- This wall separates two module ports in a shielded cage and latches a module on each face.
- Datum: module stop y 0, rearward positive; board top z 0; mm.
- Ports: pitch 19, each at least 18.65 clear. Modules are held at y −29.9, pulling 62.5 N on each face.
- Roof: underside z 9.45, 0.25 thick, slots 0.33 wide: y −38.95 (2 long), −35.8 (2.08), 9.15 (1.3), and −24.5/−13.5/−2.5 (1.3).
- Back wall: y 10.475 to 10.725, slotted up to z 4.15.
- Board: edge at y −37; holes 1.05 at y −34.6/−25.6/−16.6/−7.6/3.1.
- Floor: upper face z 0.6, slotted for this wall.
- Flange: lower bar's back at y −39.1, notched from below up to z −0.5; it needs support there.
- Earthing springs sit on both faces at the mouth, y −41.8, and must line up with each other.
- 200,000 a year.

A 19 mm pitch less an 18.65 mm port leaves 0.35 mm, so the wall is 0.25 mm sheet: hard nickel silver, stamped flat in a progressive die apart from its latches.

Both latches end at y −29.9 and lean opposite ways, so they cannot share the same metal. One lies above mid-height, the other below. Each is 5.8 mm long and rooted at the front, so a pull swings it further into its port.

Six lugs enter the roof. The one at y −35.8 has only 0.04 mm of play at each end and sits beside the latch roots, so it sets the latches' position. Three lugs are curled over on the roof. A spur passes through the back wall.

Five press-fit eyes, 1.2 mm wide, hang under shoulders that rest on the board. Ahead of the board's edge a heel backs the flange, and its toe reaches 0.6 mm forward under the lower bar. A 0.4 mm hole takes a jig pin that lines up both springs.

The model, in FreeCAD:

```python
"""Left divider."""

from math import cos, radians, tan
import FreeCAD as App
import Part
from FreeCAD import Vector

T, R, SLIT = 0.25, 0.4, 0.3  # sheet, inside radius, width of reliefs
PLAY = 0.15  # play a side between cut edges
FRONT, REAR = -41.8, 10.6  # mouth and gasket face; middle of the rear wall
FLOOR, ROOF = 0.6, 9.7  # upper faces
MID = (FLOOR + ROOF - T) / 2
WALL_END = REAR - T / 2 - R
PIN_PITCH, TAIL, PIN_W, NECK, EYE_W, EYE_L, SHOULDER = 9, 2.2, 1.2, 0.9, 0.5, 1.7, 2.4
ROW_RIGHT = [-34.6 + i * PIN_PITCH for i in range(4)] + [3.1]
LATCH_TIP, LATCH_L, LATCH_W, LATCH_NOSE, LATCH_ANGLE, LATCH_GAP = -29.9, 5.8, 2.4, 1.8, 6.5, 0.6
LATCH_ROOT, LATCH_OFF = LATCH_TIP - LATCH_L, (LATCH_W + SLIT) / 2
KEY_LAP, KEY_RISE = 1, 0.55  # divider lugs, curled over on the roof
SPUR_Z, PROUD = (2, 4), 0.6  # divider's spur in the rear wall, and how far spur and pegs stand out
PEG_L, PEGS_Y = 1, (-24.5, -13.5, -2.5)  # plain divider lugs
FLANGE_Z = (-1.1, 11.7)
FLANGE_T = 2
CHIN_L = 0.7
HEEL_Y, HEEL_L = FRONT + FLANGE_T + CHIN_L, 1.7
TOE_L = 0.6
TOE_H = 0.6
TOE_LEAD = 0.2
KEYS = ((FRONT + FLANGE_T + HEEL_L / 2, HEEL_L, -1), (-35.8, 2, 1), (9.15, 1, 1))  # middle, length, way of the curl
LEAF_HOLE = 0.4
LEAF_HOLE_Y = 0.45


def span(y0, y1, z0, z1):
    """A rectangle of flat sheet between limits."""
    return Part.makeBox(T, y1 - y0, z1 - z0, Vector(-T / 2, y0, z0))


def slab(wire, thickness=T):
    """An outline in the YZ plane, thickened evenly to both sides."""
    return Part.Face(wire).translated(Vector(-thickness / 2, 0, 0)).extrude(Vector(thickness, 0, 0))


def polygon(points):
    """A closed outline in the YZ plane."""
    return Part.makePolygon([Vector(0, y, z) for y, z in points + points[:1]])


def strip(points, across):
    """Sheet with one bend, whose middle runs through three points; across is its width as a vector."""
    start, corner, end = points
    into, out = (corner - start).normalize(), (end - corner).normalize()
    half_turn = into.getAngle(out) / 2
    setback = (R + T / 2) * tan(half_turn)
    inward = (out - into).normalize()
    centre = corner + inward * ((R + T / 2) / cos(half_turn))
    side_in = (corner - into * setback - centre).normalize()
    side_out = (corner + out * setback - centre).normalize()

    def bend(radius):
        return [centre + d * radius for d in (side_in, inward * -1, side_out)]

    outer, inner = bend(R + T), bend(R)
    start_outer, start_inner = start + side_in * (T / 2), start - side_in * (T / 2)
    end_outer, end_inner = end + side_out * (T / 2), end - side_out * (T / 2)
    edges = [
        Part.LineSegment(start_outer, outer[0]),
        Part.Arc(*outer),
        Part.LineSegment(outer[2], end_outer),
        Part.LineSegment(end_outer, end_inner),
        Part.LineSegment(end_inner, inner[2]),
        Part.Arc(inner[2], inner[1], inner[0]),
        Part.LineSegment(inner[0], start_inner),
        Part.LineSegment(start_inner, start_outer),
    ]
    face = Part.Face(Part.Wire([e.toShape() for e in edges]))
    return face.translated(across * -0.5).extrude(across)


def taper(way):
    """What a latch's outer edge loses toward its nose; its inner edge stays by the port's mid-height."""
    edge, end = LATCH_OFF + LATCH_W / 2, LATCH_TIP + PLAY
    outline = polygon([
        (LATCH_ROOT + SLIT, MID + way * edge),
        (end, MID + way * edge),
        (end, MID + way * (edge - LATCH_W + LATCH_NOSE)),
    ])
    return slab(outline, 2)


def latch(way):
    """Module latch, above (1) or below (-1) the port's mid-height, leaning the same way in x."""
    z = MID + way * LATCH_OFF
    points = [
        Vector(0, LATCH_ROOT - SLIT, z),
        Vector(0, LATCH_ROOT, z),
        Vector(way * LATCH_L * tan(radians(LATCH_ANGLE)), LATCH_TIP, z),
    ]
    return strip(points, Vector(0, 0, LATCH_W)).cut(taper(way))


def needle(y, z):
    """The oval of a pin, around its eye."""
    oval = Part.Ellipse(Vector(0, y, z + PIN_W), Vector(0, y + PIN_W / 2, z), Vector(0, y, z))
    return slab(Part.Wire([oval.toShape()]))


def slot(y, z):
    """The eye of a pin, upright and round at both ends."""
    r, h = EYE_W / 2, (EYE_L - EYE_W) / 2
    edges = [
        Part.Arc(Vector(0, y + r, z + h), Vector(0, y, z + h + r), Vector(0, y - r, z + h)),
        Part.LineSegment(Vector(0, y - r, z + h), Vector(0, y - r, z - h)),
        Part.Arc(Vector(0, y - r, z - h), Vector(0, y, z - h - r), Vector(0, y + r, z - h)),
        Part.LineSegment(Vector(0, y + r, z - h), Vector(0, y + r, z + h)),
    ]
    return slab(Part.Wire([e.toShape() for e in edges]), 2 * T)


def pins(row):
    """Eye-of-needle pins under shoulders that seat on the board."""
    eyes = [(y, PIN_W - TAIL) for y in row]
    shoulders = [span(y - SHOULDER / 2, y + SHOULDER / 2, 0, FLOOR) for y in row]
    necks = [span(y - NECK / 2, y + NECK / 2, -FLOOR, FLOOR) for y in row]
    needles = [needle(y, z) for y, z in eyes]
    slots = [slot(y, z) for y, z in eyes]
    return shoulders[0].multiFuse(shoulders[1:] + necks + needles).cut(slots)


top, lap, sole = ROOF - T, ROOF + T / 2, FLANGE_Z[0]

# Heel and toe, ahead of the board's edge: they carry the flange's lower bar, and with it the floor
toe = slab(polygon([
    (HEEL_Y - TOE_L, sole),
    (HEEL_Y, sole),
    (HEEL_Y, sole + TOE_H),
    (HEEL_Y - TOE_L + TOE_LEAD, sole + TOE_H),
    (HEEL_Y - TOE_L, sole + TOE_H - TOE_LEAD),
]))
divider = span(FRONT, WALL_END, FLOOR, top).multiFuse(
    [
        span(HEEL_Y, HEEL_Y + HEEL_L, sole, FLOOR),
        toe,
        span(REAR - 1, REAR + T / 2 + PROUD, *SPUR_Z),
        pins(ROW_RIGHT),
    ]
    + [span(y - PEG_L / 2, y + PEG_L / 2, top, top + T + PROUD) for y in PEGS_Y]
)

leaf_hole = Part.makeCylinder(LEAF_HOLE / 2, 2 * T, Vector(-T, FRONT + LEAF_HOLE_Y, MID), Vector(1, 0, 0))
divider = divider.cut(leaf_hole)

for y, length, way in KEYS:
    points = [Vector(0, y, top - SLIT), Vector(0, y, lap + KEY_RISE), Vector(way * KEY_LAP, y, lap)]
    divider = divider.fuse(strip(points, Vector(0, length, 0)))

# Both latches stand in one window
window_end = LATCH_ROOT + LATCH_L / cos(radians(LATCH_ANGLE)) + LATCH_GAP
window_h = LATCH_OFF + LATCH_W / 2 + SLIT
divider = divider.cut(span(LATCH_ROOT - SLIT, window_end, MID - window_h, MID + window_h))
for way in (-1, 1):
    divider = divider.fuse(latch(way))

result = divider.removeSplitter()
Part.show(result)
```
